Needed: the bearing that holds an upright 8 mm square shaft in a steel plate. The datum is the plate's top face, on the shaft's axis.

The plate is 2.5 mm thick, has a 16.4 mm hole and is uncut out to 20 mm from the axis. Under it, a gear sector fixed to the shaft begins 0.5 mm below the plate. The shaft has a 3 mm cross hole 14 mm above the datum, for a spring pin 12 mm long.

The gear's reaction pushes the shaft sideways with up to 544 N, just below the plate. A door closing off-line may also knock the shaft downward, and that blow should end in the plate and not in the gear. The shaft turns about a quarter turn by hand. Indoor air, and 3,000 a year.

The hub combines a round journal, a wide foot and a square bore, so die-cast zinc suits it at 3,000 a year. Only the bore and the pin hole are machined.

The journal is 16 mm across and 2.8 long. It fills the plate's hole with 0.4 mm of play and stops 0.2 mm short of the gear. The side load gives 544 / (16 x 2.5) = 14 MPa on the plate's edge, which is low for occasional hand turning.

A flange 37 mm across rests on the uncut part of the plate. A knock on the shaft goes through the spring pin into the hub and through this flange into the plate.

The neck is 20 mm high and 13.5 mm square at its foot. At pin height it is still 12.8 wide, so the 12 mm pin stays below its faces. A hollow rim and four ribs brace neck and flange, with no thick lump to shrink.

The square is cored undersize, then drilled and broached to 8.1 mm.

The model, in CadQuery:

```python
"""Hub."""

import cadquery as cq

FRAME_T = 2.5
PLAY = 0.3
SHAFT_SEAT, JOURNAL, HUB_H = 8.1, 16, 20
HUB_PIN_D = 3
HUB_PIN_Z = 14


def hub_casting():
    # flange with a raised ring, both drafted
    body = (
        cq.Workplane("XZ")
        .polyline(
            [
                (0, 0),
                (18.5, 0),
                (18.4, 2.5),
                (14 - 0.5 * 2.5 / 7, 2.5),
                (13.5, 7),
                (11.5, 7),
                (11, 2.5),
                (0, 2.5),
            ]
        )
        .close()
        .revolve(360, (0, 0), (0, 1))
    )
    for angle in (45, -45):
        rib = (
            cq.Workplane("XY")
            .transformed(rotate=(0, 0, angle))
            .rect(25, 2.5)
            .extrude(6.5, taper=3)
        )
        body = body.union(rib)
    profile = cq.Sketch().rect(13.5, 13.5).vertices().fillet(2)
    tower = cq.Workplane("XY").placeSketch(profile).extrude(HUB_H, taper=1.5)
    journal = cq.Workplane("XY").circle(JOURNAL / 2).extrude(-(FRAME_T + PLAY))
    return body.union(tower).union(journal)


seat = cq.Workplane("XY").box(SHAFT_SEAT, SHAFT_SEAT, 3 * HUB_H)
pin_hole = (
    cq.Workplane("YZ", origin=(0, 0, HUB_PIN_Z))
    .circle(HUB_PIN_D / 2)
    .extrude(HUB_H, both=True)
)

result = hub_casting().cut(seat).cut(pin_hole)
```
